Under a kibble hopper turns a flat rotor, 108 mm across, which carries pellets round to an outlet. Design the pan that shuts it in. The pan lifts off with the hopper and comes away by hand for washing.

Let z be 0 at the underside of the hopper's floor, with the axis at x = y = 0. The rotor's underside is at z −16.4. Its hub is a cup, 40 mm inside, which the pan should centre. Inside it an 18 mm collar of the dock needs free passage. Below, the dock has a round recess of 56.2 mm radius with its floor at z −18.

The hopper has a skirt down to z −5, its inner faces at x ±57. In it are windows from z −3.1 to −1: 12.4 mm wide at +x and 8.4 mm at −x. Food leaves over a chute at x ±15, y 25 to 52. Pellets are 15 by 8 mm, and two may lie on each other. 20,000 a year.

Pellets set the depth: two stacked make 16 mm, so the floor's top lies at −16.7, also 0.3 mm under the rotor. PP suits the job, as it is safe with food, washes well and flexes enough to snap in.

The wall is 1.3 mm thick round a bore of 54.3 mm radius, which leaves the rotor 0.3 to 0.5 mm and stays about 0.6 mm clear of the dock's recess. Two lugs reach about 0.9 mm into the hopper's windows. They are 12 and 8 mm wide, so the pan fits one way round only and its outlet always meets the chute. Squeezing the wall frees them.

A rib under each lug stops 0.2 mm short of the skirt. Without these ribs the pan could slide to one side until the far lug left its window. A collar 39.6 mm across and 3 mm high centres the rotor's cup and keeps crumbs out of the middle, which is open for the dock's collar. It leaves the cup 0.2 mm all round. A collar of 39 mm would leave 0.5 mm, and the rotor would meet the wall first, after 0.3 mm.

The part in CadQuery (millimetres):

```python
"""Rotor well. It snaps under the hopper's floor and shuts the rotor in. Two pellets lie under the floor with room to spare.
Heights are the dock's: the underside of the hopper's floor, the brief's z = 0, is at z = 147.5 here."""

import math
import cadquery as cq


def tan(degrees):
    return math.tan(math.radians(degrees))


DRAFT = 0.6
DECK_R = 58.9
WELL_Z, WELL_T, WELL_R, WELL_WALL, WELL_COLLAR = 129.6, 1.2, 54.3, 1.3, 39.6
WELL_LUGS, WELL_LUG_Z, WELL_LUG_X = ((1, 6), (-1, 4)), 144.5, 57.9  # side and half width: the well goes on one way only
WELL_PLAY = 0.2  # between the hopper's skirt and the rib under each lug, which keeps the other lug in its window
OUTLET = (15, 25, 52)
HOPPER_FLOOR_Z = 147.5
SPIGOT_Z = 142.5
SPIGOT_T = 1.85


def post(d, root, tip):
    """A round boss, or the pin that forms a hole."""
    high = abs(tip - root)
    cone = cq.Solid.makeCone(d / 2 + high * tan(DRAFT), d / 2, high, cq.Vector(0, 0, root), cq.Vector(0, 0, tip - root))
    return cq.Workplane(obj=cone)


def rib(x0, x1, y0, y1, root, tip):
    """A rib or block."""
    high = abs(tip - root)
    more = high * tan(DRAFT)
    foot = cq.Plane(origin=((x0 + x1) / 2, (y0 + y1) / 2, root), xDir=(1, 0, 0), normal=(0, 0, tip - root))
    return cq.Workplane(foot).rect(x1 - x0 + 2 * more, y1 - y0 + 2 * more).extrude(high, taper=DRAFT)


def prism(half, *profile):
    """A barb or ramp: the profile (y, z), drawn out to half on either side."""
    return cq.Workplane("YZ").polyline(profile).close().extrude(half, both=True)


def food_outlet(z):
    half, near, far = OUTLET
    return (
        cq.Workplane("XY", origin=(0, (near + far) / 2, z - 0.5))
        .rect(2 * half, far - near)
        .extrude(2.5)
        .edges("|Z")
        .fillet(4)
    )


floor, outside = WELL_Z + WELL_T, WELL_R + WELL_WALL
well = post(2 * outside, WELL_LUG_Z, WELL_Z).union(post(2 * outside + 0.24, WELL_LUG_Z, HOPPER_FLOOR_Z))
for side, half in WELL_LUGS:
    lug = prism(half, (WELL_R, WELL_LUG_Z), (WELL_LUG_X, WELL_LUG_Z), (WELL_LUG_X, WELL_LUG_Z + 0.4), (WELL_LUG_X - 1.2, WELL_LUG_Z + 1.7), (WELL_R, WELL_LUG_Z + 1.7))
    centring = rib(-1, 1, WELL_R, DECK_R - SPIGOT_T - WELL_PLAY, WELL_LUG_Z, SPIGOT_Z)
    for feature in (lug, centring):
        well = well.union(feature.rotate((0, 0, 0), (0, 0, 1), -90 * side))
well = (
    well.cut(post(2 * WELL_R, HOPPER_FLOOR_Z, floor))
    .union(post(WELL_COLLAR, floor, floor + 3))  # centres the hub's cup, before the rotor meets the wall, and keeps crumbs in
    .cut(post(WELL_COLLAR - 2.4, WELL_Z, floor + 3))
    .cut(food_outlet(WELL_Z))
)

result = well
```
